Bearing housing between a geared servo and a robot arm's turning spindle. Used at both shoulders and in both upper arms, so 120 a year.
- Datum: the servo's flat output face, on the output axis.
- Servo: 50 x 54 mm face with M4 threads on a 40 mm square. Round the output, a ring of 33 mm outside diameter stands 2 mm proud of the face.
- Spindle: 25 mm journals in two 6805 bearings (25 x 37 x 7). The outer faces of the bearings lie 4 and 44 mm from the datum. A circlip, 33 mm across its lugs, turns in front of the first.
- At the shoulder, a frame plate lies 10 mm from the datum, with a 46.4 mm hole for whatever passes through.
- In the upper arm, two side plates stand 54 mm apart, with M5 screws 12 mm either side of the axis and 5 mm from the datum.
- Loads: 1.1 kN on the inner bearing, 1.2 kN on the outer, 45 N m of servo reaction.

Both bearings must share one axis under more than 1 kN each, so the housing is one piece of 6061-T6, milled and bored.

A 50 x 54 x 10 mm flange covers the servo's face, with four 4.5 mm holes for its screws. A 46 mm barrel runs on to 44 mm, which leaves 4.5 mm of wall round the outer bearing and passes the frame plate's hole. The seats are bored 0.02 under the 37 mm rings for a press fit, each with a lead-in. Between them the bore drops to 33 mm, and the two shoulders hold the rings apart. The inner seat is bored 11 mm deep, so the circlip and the servo's ring have room in front of its bearing.

Two M5 threads in each of the sides that lie 54 mm apart take the arm's plates. They sit in the middle of the flange's thickness, with 2.5 mm of metal either side.

CAD program (CadQuery, mm):

```python
"""Spindle housing."""

import cadquery as cq

PITCH = {2: 0.4, 2.5: 0.45, 3: 0.5, 4: 0.7, 5: 0.8, 6: 1}
CLEAR = {2: 2.4, 2.5: 2.9, 3: 3.4, 4: 4.5, 5: 5.5, 6: 6.6}
LEAD_IN = 0.5
SEAT_PRESS = 0.02  # bearing seats are N7; journals are js6, a light press in a ring whose bore lies under its size


def tapped(wp, size, depth):
    """Blind threads; the core hole goes two pitches further."""
    pitch = PITCH[size]
    return wp.cboreHole(size - pitch, size, depth, depth + 2 * pitch)


SERVO_L = 50
SERVO_W = 54
SERVO_SCREW_X = SERVO_SCREW_Y = 20
BEARING_6805 = (25, 37, 7)
JOURNAL, SEAT, RACE = BEARING_6805
BARREL_D = 46
WEB_BORE = 33
FLANGE_T, INNER_RACE_Z = 10, 4
HOUSING_L = 44
SIDE_SCREW_X = 12


def bearing_seats(body):
    """The bearings' bored seats with their lead-ins."""
    d = SEAT - SEAT_PRESS
    return (
        body.faces(">Z").workplane(origin=(0, 0, 0))
        .cboreHole(WEB_BORE, d, RACE)
        .faces("<Z").workplane(origin=(0, 0, 0))
        .hole(d, INNER_RACE_Z + RACE)
        .faces(">Z").edges("%CIRCLE").edges(cq.selectors.RadiusNthSelector(0))
        .chamfer(LEAD_IN)
        .faces("<Z").edges("%CIRCLE").edges(cq.selectors.RadiusNthSelector(-1))
        .chamfer(LEAD_IN)
    )


def cartridge(length):
    body = (
        cq.Workplane("XY")
        .box(SERVO_L, SERVO_W, FLANGE_T, centered=(True, True, False))
        .faces(">Z").workplane(origin=(0, 0, 0))
        .rarray(2 * SERVO_SCREW_X, 2 * SERVO_SCREW_Y, 2, 2)
        .hole(CLEAR[4])
        .union(cq.Workplane("XY").circle(BARREL_D / 2).extrude(length))
    )
    return bearing_seats(body)


housing = cartridge(HOUSING_L)
for side in ("<Y", ">Y"):
    screws = (
        housing.faces(side).workplane(origin=(0, 0, FLANGE_T / 2))
        .rarray(2 * SIDE_SCREW_X, 1, 2, 1)
    )
    housing = tapped(screws, 5, 8.2)

result = housing
```
